- Closes the front of a furnace's heater bay; removable only with a tool. 20 a year.
- Datum: x from the left wall, y forward of the frame's front, z from the floor.
- Heater leads, live and at 180 °C, end at y = −4, z = 1,028.
- Side cheeks, x = 40 to 50 and 1,322 to 1,332: front edge at y = 59.5 from z = 847 to 1,194, sloping back to the frame above and below. M5 at x = 45 and 1,327, z = 872 and 1,169.
- Control panel's lip: front at y = 2, top at z = 790; M5 at x = 51, 686 and 1,321, z = 781. The panel must stay captive until this cover is off.
- Roof fascia ends at z = 1,248.
- Stiffener behind: M5 at x = 745 and 1,263, z = 1,129, and x = 1,004, z = 1,103.
- Interlock plunger to press, 6 mm in diameter with a flat tip: axis at x = 140, z = 804; tip at y = 10 when pressed.
- Label 126 × 16 at x = 412, z = 779.

Hot, live leads end only 4 mm behind the frame's front, so a flat cover there would almost touch them. This one bulges 61 mm forward, which leaves about 63 mm of air.

It is 304 sheet, 1.5 mm thick, laser cut, folded and passivated. Three open folds of about 50° make the bevelled shape, and an ordinary press brake can make them without special tools. The sheet is 1,298 mm wide and passes each cheek by 3 mm.

At the foot, a 25 mm lip lies over the control panel's lip, and the same three screws hold both. The control panel therefore can't come off first. The label has its place on this lip too. The slope above the lip presses the interlock's plunger, so taking off the cover releases it.

The top edge ends 2 mm below the fascia. Ten 5.5 mm holes take the screws: four for the cheeks, three for the lip and three for the stiffener.

CAD program (FreeCAD, mm):

```python
"""Heater cover. The part's origin is at x = 686, y = 0, z = 793 of the brief's datum; here y points backward."""

import FreeCAD as App
import Part
from FreeCAD import Vector

RIGHT = Vector(1, 0, 0)
BACK = Vector(0, 1, 0)
FURNACE_L = 1372
DEPTH = 508
FACE = DEPTH / 2
MID_X = FURNACE_L / 2
SKIN, PLATE = 1.5, 2  # covers; pans and plates that carry parts
CLEAR = {3: 3.4, 4: 4.5, 5: 5.5, 6: 6.6, 8: 9, 10: 11}
BAR = 40
BAY_L = FURNACE_L - 2 * BAR
COVER_OUT, COVER_TOP, COVER_ZS, COVER_FOOT = 61, 1246, (845, 1196), 793
CHEEK_T = 10
PANEL_TOP = 767
STIFFENER_X = 1004
STIFFENER_Z = 1116


def spread(first, last, count):
    return [first + (last - first) * k / (count - 1) for k in range(count)]


EDGE_XS, LIP_XS = (BAR + CHEEK_T / 2, FURNACE_L - BAR - CHEEK_T / 2), spread(BAR + 11, FURNACE_L - BAR - 11, 3)
COVER_AT = Vector(MID_X, -FACE, COVER_FOOT)
COVER_SEATS = [Vector(x, -FACE - COVER_OUT, z) for x in EDGE_XS for z in (COVER_ZS[0] + 27, COVER_ZS[1] - 27)]
LIP_SEATS = [Vector(x, -FACE - PLATE - SKIN, PANEL_TOP + 14) for x in LIP_XS]
STIFFENER_SEATS = [Vector(STIFFENER_X + x, -FACE - COVER_OUT, STIFFENER_Z + z) for x, z in ((-259, 13), (0, -13), (259, 13))]


def folded(line, thick, start, end):
    """Sheet folded along a line of corners (y, z). The metal lies left of the line; the inside radius is one thickness."""
    points = [Vector(start, y, z) for y, z in line]
    ways = [(b - a).normalize() for a, b in zip(points, points[1:])]
    near, far = [], []
    inside, outside = [], []
    for point, before, after in zip(points, ways[:1] + ways, ways + ways[-1:]):
        across = point + RIGHT.cross(before + after) * (thick / (1 + before.dot(after)))
        turn = before.cross(after).x
        if abs(turn) > 1e-6:
            inside.append(across if turn > 0 else point)
            outside.append(point if turn > 0 else across)
        near.append(point)
        far.append(across)
    outline = Part.makePolygon(near + far[::-1] + near[:1])
    sheet = Part.Face(outline).extrude(RIGHT * (end - start))
    half = RIGHT * ((end - start) / 2)
    for corners, radius in ((inside, thick), (outside, 2 * thick)):
        edges = [e for e in sheet.Edges if any(e.CenterOfMass.distanceToPoint(corner + half) < 0.001 for corner in corners)]
        sheet = sheet.makeFillet(radius, edges)
    return sheet


def drill(piece, at, screws, d, depth=12):
    """Holes under the screws, in the piece that stands at this place."""
    return piece.cut([Part.makeCylinder(d / 2, depth, screw - at, BACK) for screw in screws])


def make_heater_cover():
    low, high, top = (z - COVER_FOOT for z in (*COVER_ZS, COVER_TOP))
    lip = -PLATE - SKIN
    cover = folded([(-1, top), (-COVER_OUT, high), (-COVER_OUT, low), (lip, 0), (lip, PANEL_TOP + 1 - COVER_FOOT)], SKIN, -BAY_L / 2 - 3, BAY_L / 2 + 3)
    return drill(cover, COVER_AT, COVER_SEATS + LIP_SEATS + STIFFENER_SEATS, CLEAR[5])


result = make_heater_cover()
Part.show(result)
```
